A glass code disc, 33.2 mm across, 1 mm thick and with a 13 mm bore, is bonded to this hub and turns with a motor's shaft at up to 4,500 rpm; it must run true within a few thousandths of a millimetre, through heating and after refitting. Positions are from the motor's rear bracket face, rearward positive: the shaft tapers 1:10 from 9 mm at -3.6 to its end at 10.4, which has an M3 thread, and a 2 mm pin at 0 reaches 5.2 mm from the axis to fix the angle. The disc's underside lies at 7, and the hub passes a fixed 16.85 mm opening that ends at 1.5; 30,000 are needed a year.

Glass and hub are glued together and heat up together, so the hub is ferritic 430 stainless, which grows almost as glass does. An austenitic grade would grow much more and strain the bond.

The tapered bore takes up all play, so the hub returns to the same centre each time. Bore and disc seat are cut in one chucking. The bore is 12 mm deep and leaves 0.5 mm beyond the shaft's end, so the screw seats the hub on the taper and not on the shaft's end.

So slim a taper holds itself even with the screw out. A plain 3.4 mm screw hole would leave no thread to jack the hub off, and levering it would endanger the glass. The screw hole is therefore drilled 3.3 mm and tapped M4 through its 2 mm length. The M3 screw still passes, and its 5.5 mm head bears on the face round the thread. To free the hub, an M3 x 6 set screw is first turned in flush with the shaft's end, and an M4 screw in the hub then pushes on it. Without the set screw, the M4 screw's point would enter the 3.4 mm mouth of the shaft's thread and bruise it.

The disc lies on an 18 mm collar, 1.5 mm thick. The 12 mm barrel above it clears the disc's bore by 0.5 mm all round, which leaves room to centre the disc before the glue sets.

A 2.05 mm slot takes the pin. It stops 6 mm from the axis, inside the 14 mm neck, so the pin can't work its way out.

CAD program (CadQuery, mm):

```python
"""Encoder hub. Of ferritic steel, which grows as the glass does. The screw draws it onto the taper, and its slot takes the shaft's pin and shuts it in.

The part's z = 0 is the bore's mouth, at -1.1 from the bracket's rear face, and z rises rearward.
Sizes that end in _at, and the z that stub_r takes, count from the motor's mounting face, 102.6 before the bracket's rear face.
"""

import cadquery as cq

flange_t = 8
flange_step = 2
jack_thread = 4  # M4, drilled 3.3 and drawn at its outside: the M3 screw passes, and an M4 screw jacks the hub off
housing_at, housing_l = flange_t + flange_step, 88
bracket_at, bracket_t = housing_at + housing_l, 4.6
encoder_at = bracket_at + bracket_t
rear_bearing, rear_bearing_at = (15, 32, 9), 89  # 6002
dowel_d = 2
dowel_play = 0.05
stub_d, stub_taper, stub_at = 9, 1 / 10, rear_bearing_at + rear_bearing[2] + 1
disc_up = 7
hub_d, hub_collar_d, hub_collar_t, hub_at, hub_l, hub_depth = 12, 18, 1.5, 101.5, 14, 12
hub_neck_d = 14
hub_slot_l = 2.6
hub_slot_r = 6


def section(*points):
    """Half section of a round piece, from (radius, z) points."""
    return cq.Workplane("XZ").polyline(points).close()


def stub_r(z):
    """The taper that centres the encoder's hub."""
    return (stub_d - stub_taper * (z - stub_at)) / 2


def hub_profile():
    """(radius, z) of the outside, from the screw's end to the bore's mouth."""
    seat = encoder_at + disc_up - hub_at
    return [(hub_d / 2 - 0.3, hub_l), (hub_d / 2, hub_l - 0.3), (hub_d / 2, seat), (hub_collar_d / 2, seat),
            (hub_collar_d / 2, seat - hub_collar_t), (hub_neck_d / 2, seat - hub_collar_t), (hub_neck_d / 2, 0)]


def hub_bore():
    """(radius, z) from the mouth's lead-in to the taper's small end."""
    return [(stub_r(hub_at + 0.3) + 0.3, 0), (stub_r(hub_at + 0.3), 0.3), (stub_r(hub_at + hub_depth), hub_depth)]


hub = section(
    *hub_profile(), *hub_bore(), (jack_thread / 2, hub_depth), (jack_thread / 2, hub_l)
).revolve(360, (0, 0, 0), (0, 1, 0))

slot = (
    cq.Workplane("XY")
    .center(hub_slot_r / 2, 0)
    .slot2D(hub_slot_r, dowel_d + dowel_play)
    .extrude(hub_slot_l)
)

result = hub.cut(slot)
```
